The load port's lift needs an inner housing that shuts it off from the room and carries the controls, which are reached from the front. Datums: centre line (x), the unit's lowest edge (z), the port plate's front face (depth). The plate has M4 threads at x ±189, z 145/420/695. Enclose z 102 to 741; the table's underside, z 743, closes the top and a separate floor the bottom. Inside, the motor's plate reaches x -170, or -172.5 with the belt fully taken up, and the ends of the door's shafts depth 148. From depth 27, the outer cover's inside is x ±181.8, depth 248.8; controls need 89 mm before the housing.

M4 points (x, z): driver -130, 330/440; valves 70/150, 635; vacuum valve 50, 335/365; regulator 84/136, 350; gauges 11/91, 399; sockets -55/55/135, 191; earthing lead 112, 535. M3, board: -154/-60/34, 541/669; cable-tie mounts: -84, 284; 8, 280; 30, 272. These air units and driver weigh 1.04 kg.

Motor and grease points are serviced from the left, behind a lid with M3 screws at depth 21/135, z 126/351/576. Three line bundles cross the front. 300 a year.

One piece has to enclose the lift's front and sides and hold the controls in front of it. At 300 a year, laser-cut and bent sheet does this without special tooling, and every hole is cut in the flat. The sheet is 2 mm 5052-H32 aluminium, which takes the 2 mm inside bend radius.

Four bends make a tray 352 mm wide, with 23 mm flanges for the plate's six screws. The side walls clear the motor's plate by 4 mm, or 1.5 mm with the belt fully taken up, and the outer cover by 5.8 mm. The front stands 153 mm from the plate. That leaves 3 mm behind its 2 mm sheet to the shafts' ends and 95.8 mm before it for controls that need 89.

An M4 thread would have under three turns in 2 mm, so the fixing holes are sized for clinch fasteners. The left wall has a 96 x 478 mm opening beside the motor. Three round holes take grommets for the lines, and pairs of slots leave 6 mm bridges for cable ties.

The model, in FreeCAD:

```python
"""Drive housing. Shuts the lift off from the room at the front and sides, and carries the controls.

The front looks toward -y. y = 0 is the port plate's back, so depth 0, the plate's front face, lies at y = -12.
"""

import math
import FreeCAD as App
import Part
from FreeCAD import Vector

UP = Vector(0, 0, 1)
FRONT = Vector(0, -1, 0)
BACK = Vector(0, 1, 0)
RIGHT = Vector(1, 0, 0)


def both(size, about=0):
    return (about - size, about + size)


def grid(us, vs):
    return [(u, v) for u in us for v in vs]


def row(count, pitch, about=0):
    return [about + (k - (count - 1) / 2) * pitch for k in range(count)]


CLINCH_HOLE = {3: 4.2, 4: 5.4}
POCKET_R = 9
PLATE_T = 12
BONDS = {"table": (-60, -120), "dock": (50, 2), "housing": (112, 535), "arm": (8, 140)}  # where earthing leads are screwed on; only the housing's, in x and z, is used here
PANE_AT = (51, 462)
TIE_SLOT = (8, 3)
TIE_SLOT_PITCH = 9
INNER_T, CASE_W, CASE_Y, CASE_Z, CASE_FLANGE = 2, 352, -165, (102, 741), 23
CASE_SCREWS = grid(both(189), row(3, 275, 420))
HATCH_WAY = ((-138, -42), (112, 590))
HATCH_SCREWS = grid(both(57, -90), row(3, 225, 351))
CASE_WAYS, FAN_WAY = [(-140, 295), (135, 402)], (156, 135)  # for the motor's, the door's and the fan's lines
WIDE_GROMMET = {"bore": 28, "hole": 35, "rim": 41}
SMALL_GROMMET = {"bore": 14, "hole": 19, "rim": 22}
UPRIGHT_BRIDGES = {  # pairs of slots for cable ties
    "drive": grid([-52], [460, 318]), "panel": grid([-25], [440, 345, 250]), "gauges": [(16, 485)],
    "earth": grid([FAN_WAY[0]], [192, 112]), "air": grid([FAN_WAY[0]], [440, 510]), "door": [(CASE_WAYS[1][0], 470)],
}
LEVEL_BRIDGES = {"power": [(70, 235)], "valves": [(55, 700)]}
CONTROLLER_AT = (-60, 605)
CONTROLLER_HOLES = grid(row(3, 94), both(64))
DRIVER = {"at": (-130, 385), "foot": 3, "holes": grid([0], both(55))}
VALVES = {"at": (110, 635), "foot": 15, "holes": grid(both(40), [0])}
VACUUM_VALVE = {"at": (50, 350), "foot": 3, "holes": grid([0], both(15))}
REGULATOR = {"at": (110, 320), "foot": 3, "holes": grid(both(26), [30])}
UNITS = (DRIVER, VALVES, VACUUM_VALVE, REGULATOR)
GAUGE_STEP_Z = PANE_AT[1] - 45
GAUGE_BRACKET_SCREWS = grid(both(40, PANE_AT[0]), [GAUGE_STEP_Z - 18])
SOCKET_PANEL_SCREWS = grid([-55, 55, 135], [191])


def spots(out, level, points):
    """Places on a face that looks along out; points give the two other coordinates, in the order x, y, z."""
    if out.x:
        return [Vector(level, y, z) for y, z in points]
    return [Vector(x, level, z) for x, z in points]


def mirrored(half):
    """A list of corners from its right half."""
    return [(-p[0], *p[1:]) for p in reversed(half)] + half


def rounded(corners):
    """A face through corners (u, v) or (u, v, radius)."""
    points = [Vector(c[0], c[1], 0) for c in corners]
    bends = []
    for corner, before, point, after in zip(corners, points[-1:] + points, points, points[1:] + points[:1]):
        if len(corner) == 2:
            bends.append((point, None, point))
            continue
        radius = corner[2]
        a = (point - before).normalize()
        b = (after - point).normalize()
        half = a.getAngle(b) / 2
        reach = radius * math.tan(half)
        middle = point + (b - a).normalize() * (radius / math.cos(half) - radius)
        bends.append((point - a * reach, middle, point + b * reach))
    edges = []
    for last, bend in zip(bends[-1:] + bends, bends):
        edges.append(Part.LineSegment(last[2], bend[0]).toShape())
        if bend[1] is not None:
            edges.append(Part.Arc(*bend).toShape())
    return Part.Face(Part.Wire(edges))


def folded(corners, t):
    """The section of a bent sheet: corners (u, v, inside radius) of one face, with the metal on their left."""
    points = [Vector(c[0], c[1], 0) for c in corners]
    ways = [(b - a).normalize() for a, b in zip(points, points[1:])]
    near, far = [], []
    for corner, point, a, b in zip(corners, points, ways[:1] + ways, ways + ways[-1:]):
        other = point + Vector(-a.y - b.y, a.x + b.x, 0) * (t / (1 + a.dot(b)))
        turns_left = a.cross(b).z > 0
        near.append((point.x, point.y, *(r + t * turns_left for r in corner[2:])))
        far.append((other.x, other.y, *(r + t * (not turns_left) for r in corner[2:])))
    return rounded(near + far[::-1])


def drilled(out, level, points, d, depth):
    return [Part.makeCylinder(d / 2, depth, spot, out * -1) for spot in spots(out, level, points)]


def tie_slots(along, points, depth):
    """Two slots at each place leave a bridge for a cable tie."""
    length, width = TIE_SLOT
    across = along.cross(FRONT)
    side, tip = across * (width / 2), along * (width / 2)
    slots = []
    for spot in spots(FRONT, CASE_Y, points):
        for shift in both(TIE_SLOT_PITCH / 2):
            middle = spot + across * shift
            a = middle - along * ((length - width) / 2)
            b = middle + along * ((length - width) / 2)
            wire = Part.Wire([
                Part.LineSegment(a + side, b + side).toShape(),
                Part.Arc(b + side, b + tip, b - side).toShape(),
                Part.LineSegment(b - side, a - side).toShape(),
                Part.Arc(a - side, a - tip, a + side).toShape(),
            ])
            slots.append(Part.Face(wire).extrude(BACK * depth))
    return slots


CONTROLLER_SCREWS = [(CONTROLLER_AT[0] + x, CONTROLLER_AT[1] + z) for x, z in CONTROLLER_HOLES]
CASE_MOUNTS = [(-84, 284), (8, 280), (30, 272)]
UNIT_SCREWS = [(unit["at"][0] + x, unit["at"][1] + z) for unit in UNITS for x, z in unit["holes"]]
CASE_NUTS = GAUGE_BRACKET_SCREWS + SOCKET_PANEL_SCREWS + UNIT_SCREWS + [BONDS["housing"]]

flange_y = -PLATE_T - INNER_T
section = folded(mirrored([(CASE_W / 2, CASE_Y, INNER_T), (CASE_W / 2, flange_y, INNER_T), (CASE_W / 2 + CASE_FLANGE, flange_y)]), INNER_T)
section.translate(UP * CASE_Z[0])
case = section.extrude(UP * (CASE_Z[1] - CASE_Z[0]))

cuts = drilled(FRONT, flange_y, CASE_SCREWS, 5, INNER_T)
cuts += drilled(BACK, CASE_Y + INNER_T, CASE_NUTS, CLINCH_HOLE[4], INNER_T)
cuts += drilled(BACK, CASE_Y + INNER_T, CONTROLLER_SCREWS, CLINCH_HOLE[3], INNER_T)
cuts += drilled(FRONT, CASE_Y, CASE_MOUNTS, CLINCH_HOLE[3], INNER_T)
cuts += drilled(RIGHT, INNER_T - CASE_W / 2, HATCH_SCREWS, CLINCH_HOLE[3], INNER_T)

ys, zs = HATCH_WAY
hatch = Part.makeBox(INNER_T, ys[1] - ys[0], zs[1] - zs[0], Vector(-CASE_W / 2, ys[0], zs[0]))
cuts.append(hatch.makeFillet(POCKET_R, [e for e in hatch.Edges if abs(e.Length - INNER_T) < 1e-6]))

cuts += drilled(FRONT, CASE_Y, CASE_WAYS, WIDE_GROMMET["hole"], INNER_T)
cuts += drilled(FRONT, CASE_Y, [FAN_WAY], SMALL_GROMMET["hole"], INNER_T)
cuts += tie_slots(UP, sum(UPRIGHT_BRIDGES.values(), []), INNER_T)
cuts += tie_slots(RIGHT, sum(LEVEL_BRIDGES.values(), []), INNER_T)

result = case.cut(cuts)
Part.show(result)
```
